In a fire nozzle a round baffle stands in front of the mouth and shapes the jet. It needs a holder on the nozzle's axis.

Datum: the front face of a spoked support in the bore. The support is 15 mm thick, its hub is 18 mm across with a 10.2 mm hole, and an M10 lock nut, 11.4 mm high, goes behind it. The baffle has an M10 thread right through, 21 mm long. With one 1 mm shim behind it, its rear face must stand 113 mm ahead of the datum; shims from none to two trim the flow. The shims are 16 mm outside.

The bore round the holder is 50 mm, and 30 l/s pass through it. The baffle is 60 mm across and may feel up to 1.6 MPa. Water and foam agent. 150 a year.

At worst the full pressure pushes on the whole baffle: 2,827 mm² × 1.6 MPa = 4.5 kN, all of it pull in this part. The weakest section is the thread relief, 7.7 mm across. It sees 97 MPa, which stainless 304 carries, and foam agent doesn't attack it.

The part is turned from bar and threaded at both ends. Between the threads it is 14 mm thick. That gives a shoulder at each end and still leaves the water over nine tenths of the bore.

The shoulders stand 112 mm apart, so one shim sets the baffle at its 113 mm. The rear thread is 29 mm long: 15 mm for the support, and the rest for the lock nut with 2.6 mm to spare. The front thread is 18 mm long and ends inside the baffle, so nothing sticks out into the jet. The reliefs let support and shim seat squarely on the shoulders.

The part in build123d (millimetres):

```python
"""Stem. It lies along z, with the baffle toward +z; the datum, the support's front face, is at z = 206."""

from build123d import *

LEAD_IN = 1
BARREL_END = 330
SPIDER_X = 191
SPIDER_T = 15
STEM_D = 14
STEM_TAIL = 29
STEM_NOSE = 18
STEM_REAR, STEM_FRONT = SPIDER_X + SPIDER_T, BARREL_END - 12
Z = Vector(0, 0, 1)


def on(frame, point):
    return (frame * Pos(point)).position


def way(frame, direction):
    return on(frame, direction) - frame.position


def half_section(steps):
    """Steps (d, z0, z1), or (d0, d1, z0, z1) for a taper, drawn out from the axis."""
    with BuildSketch(Plane.XZ) as sketch:
        for *d, z0, z1 in steps:
            Polygon(*dict.fromkeys([(0, z0), (d[0] / 2, z0), (d[-1] / 2, z1), (0, z1)]), align=None)
    return sketch.sketch


def turn(*steps, at=Location(), mode=Mode.ADD):
    revolve(at * half_section(steps), Axis(at.position, way(at, Z)), mode=mode)


def groove(root_d, open_d, z0, z1):
    with BuildSketch(Plane.XZ) as sketch:
        with Locations(((root_d + open_d) / 4, (z0 + z1) / 2)):
            Rectangle(abs(open_d - root_d) / 2, z1 - z0)
    revolve(sketch.sketch, Axis.Z, mode=Mode.SUBTRACT)


def rims(*places):
    """The circular edges at (diameter, z)."""
    return [e for e in edges().filter_by(GeomType.CIRCLE) for d, z in places if abs(2 * e.radius - d) < 0.01 and (e.arc_center - Z * z).length < 0.01]


def break_rims(size, *places):
    chamfer(rims(*places), size)


with BuildPart() as part:
    rear, front = STEM_REAR, STEM_FRONT
    turn((10, rear - STEM_TAIL, rear), (STEM_D, rear, front), (10, front, front + STEM_NOSE))
    break_rims(LEAD_IN, (10, rear - STEM_TAIL), (10, front + STEM_NOSE))
    groove(7.7, 10, rear - 3, rear)
    groove(7.7, 10, front, front + 3)

result = part.part
```
